We need 3,000 covers a year for the mist cartridge's room in a vacuum pump's oil casing. The cover seals up to 0.6 bar of oily gas at about 75 °C and holds the cartridge's spring.

The casing's face is upright and 98 mm wide. Its four M6 threads, 14 mm deep, lie at ±39 mm across and ±48 mm up and down; their centre is the datum. The mouth is 70 × 64 mm, centred 14 mm above datum. A 12 mm plug recess lies 52 mm below datum, and a ledge juts forward 59 mm below. The gasket is 0.9 mm thick when clamped.

The spring lies 14 mm above datum and starts 25 mm behind the face. It is 26.5 mm outside, of 3.2 mm wire, 39.5 mm long when free, and gives 120 N at 32.9 mm. It must go slack before the screws let go. Users change cartridges themselves, so the cover should fit either way up.

Pressure die-cast A380, milled on the joint face and painted. The cover is 96 × 114 × 11 mm, with 2° draft outside and 4° inside.

1. **Depth.** The hollow is 7 mm deep. With 0.9 mm of gasket and the 25 mm behind the face, the spring gets its 32.9 mm. The 4 mm floor and 5 mm rim are close in thickness, which suits casting.
2. **Ribs.** The plug recess would let gas out under the lower rim, so a 5 mm cross rib seals above it.
3. **Either way up.** There are two ribs and two spring pegs, placed symmetrically. Each peg is 19 mm at its root, inside the spring's 20.1 mm bore, and is cored out.
4. **Screws.** They seat on 4.5 mm of metal. M6 × 16 screws then reach 16 − 4.5 − 0.9 = 10.6 mm into the casing, and the spring is slack after 6.6 mm. Gas on the whole face gives at most 0.06 × 96 × 114 = 657 N; with the spring, that averages 194 N a screw.

The front has 6 × 7 shallow dimples.

The part in build123d (millimetres):

```python
"""Filter cover. The joint face lies on XY with the screws' centre at the origin; +Y is up and +Z points away from the casing.

FILTER_Z and LID_Z are heights above the pump's shaft; the datum is at LID_Z.
"""

from build123d import *

SKIM = 0.6
FILTER_Z = 68
LID_SIZE, LID_T, LID_Z, LID_R, LID_WALL, LID_SEAT = (96, 114), 11, 54, 10, 4, 4.5
LID_RIM = 5
LID_RIB_Z = 37
LID_SCREWS = [(x, z) for x in (-39, 39) for z in (-48, 48)]
DIMPLES, DIMPLE_PITCH, DIMPLE_D, SPRING_PEG = (6, 7), 11.3, 5.5, 19
UP, DOWN = (Align.CENTER, Align.CENTER, Align.MIN), (Align.CENTER, Align.CENTER, Align.MAX)


def level(z):
    return Plane.XY.offset(z)


def holes(plane, places, d, depth):
    """Holes into the plane; a negative depth goes along its normal."""
    with Locations(plane), Locations(*places):
        Cylinder(d / 2, abs(depth), align=DOWN if depth > 0 else UP, mode=Mode.SUBTRACT)


def drafted(section, plane, height, draft):
    """A section raised from the plane, narrowing as it leaves it; a negative height goes behind the plane."""
    with BuildPart() as block:
        extrude(section, abs(height), dir=(0, 0, 1), taper=draft)
        if height < 0:
            mirror(about=Plane.XY, mode=Mode.REPLACE)
    return plane * block.part


def tapered(plane, at, size, r, height, draft):
    """A rounded block with draft."""
    with BuildSketch() as section, Locations(at):
        RectangleRounded(*size, r)
    return drafted(section.sketch, plane, height, draft)


def filter_cover_room():
    """The cover fits either way up; the lower of the ribs between its hollows presses the gasket above the duct's plug."""
    end = LID_SIZE[1] / 2 - LID_RIM - LID_RIB_Z - LID_RIM / 2
    with BuildPart() as room:
        with BuildSketch(level(-SKIM)):
            RectangleRounded(LID_SIZE[0] - 2 * LID_RIM, 2 * LID_RIB_Z - LID_RIM, 4)
            with GridLocations(0, 2 * LID_RIB_Z + LID_RIM + end, 1, 2):
                RectangleRounded(60, end, 4)
        extrude(amount=LID_T - LID_WALL + SKIM, taper=4)
        fillet(room.edges().group_by(Axis.Z)[-1], 1)
    return room.part


def filter_cover_casting():
    with BuildPart() as cover:
        add(tapered(level(-SKIM), (0, 0), LID_SIZE, LID_R, LID_T + SKIM, 2))
        fillet(cover.edges().group_by(Axis.Z)[-1], 1.5)
        add(filter_cover_room(), mode=Mode.SUBTRACT)
        with Locations(level(LID_T - LID_WALL)), GridLocations(0, 2 * (FILTER_Z - LID_Z), 1, 2):  # the upper peg takes the cartridge's spring
            Cone(SPRING_PEG / 2 - 0.4, SPRING_PEG / 2, 5, align=DOWN)
            Cone(SPRING_PEG / 2 - 3, SPRING_PEG / 2 - 3.4, 5, align=DOWN, mode=Mode.SUBTRACT)
        with Locations(level(LID_T)):
            with Locations(*LID_SCREWS):
                Cone(5.6, 6.1, LID_T - LID_SEAT, align=DOWN, mode=Mode.SUBTRACT)
            with GridLocations(DIMPLE_PITCH, DIMPLE_PITCH, *DIMPLES):
                Cone(DIMPLE_D / 2 - 1, DIMPLE_D / 2, 1.8, align=DOWN, mode=Mode.SUBTRACT)
    return cover.part


with BuildPart() as cover:
    add(filter_cover_casting())
    split(bisect_by=Plane.XY)
    holes(level(LID_SEAT), LID_SCREWS, 6.6, LID_SEAT)

result = cover.part
```
